A rod seal sits in an open recess on the outside of a pump's air cylinder and must be kept in, yet be easy to change with hand tools.

Datum: the machined pad round the shaft, with the shaft axis as centre.
- Shaft: 16 mm, sliding 20 mm, up to 120 cycles a minute; it must not be touched.
- Seal recess: 23.5 mm diameter, 3.2 mm deep, flush with the pad.
- Air behind the seal: up to 0.5 MPa.
- Fixing: two M4 tapped holes, 18 mm above and below the axis.
- A moving plate comes to 24 mm from the pad; screw heads must stay below it too.
- Clean, enclosed space with possible traces of acid fumes.
- 1,200 a year.

At worst the air pushes on the whole recess round the shaft: 0.5 MPa x 233 mm² = 116 N. A flat plate under two screws can hold that.

I take 2 mm stainless steel, laser cut, as it resists traces of fumes without a coat. Treated as a beam between the screws with all the load at the middle, the bending moment is 116 x 36 / 4 = 1,044 N·mm. The section beside the hole is 11 mm wide, so the stress is 142 MPa, under the yield of about 205 MPa.

The centre hole is 17 mm. It clears the shaft by 0.5 mm all round and still covers 3.25 mm of the recess's edge. Two 4.5 mm holes take the screws. The outline is 28 x 50 mm with 8 mm corners, which leaves metal round every hole.

CAD program (build123d, mm):

```python
"""Seal retainer."""

from build123d import *

PAD_SCREW_Y = 18
SHAFT_HOLE = 17
RETAINER_T, RETAINER_W, RETAINER_H, RETAINER_R = 2, 28, 50, 8
CLEARANCE = {4: 4.5, 6: 6.6, 8: 9, 10: 10.5}
PAD_PLACES = [(0, PAD_SCREW_Y), (0, -PAD_SCREW_Y)]


def rounds(d, z0, z1, at=((0, 0),), bore=0, plane=Plane.XY, mode=Mode.ADD):
    """Cylinders, or rings with a bore, from z0 to z1 above a plane."""
    with BuildSketch(plane.offset(z0)) as circles:
        with Locations(*at):
            Circle(d / 2)
            if bore:
                Circle(bore / 2, mode=Mode.SUBTRACT)
    extrude(circles.sketch, z1 - z0, dir=plane.z_dir, mode=mode)


def holes(d, z0, z1, at=((0, 0),), bore=0, plane=Plane.XY):
    """Round holes, or ring grooves with a bore."""
    rounds(d, z0, z1, at, bore, plane, Mode.SUBTRACT)


with BuildPart() as retainer:
    with BuildSketch():
        RectangleRounded(RETAINER_W, RETAINER_H, RETAINER_R)
    extrude(amount=RETAINER_T)
    holes(SHAFT_HOLE, 0, RETAINER_T)
    holes(CLEARANCE[4], 0, RETAINER_T, PAD_PLACES)

result = retainer.part
```
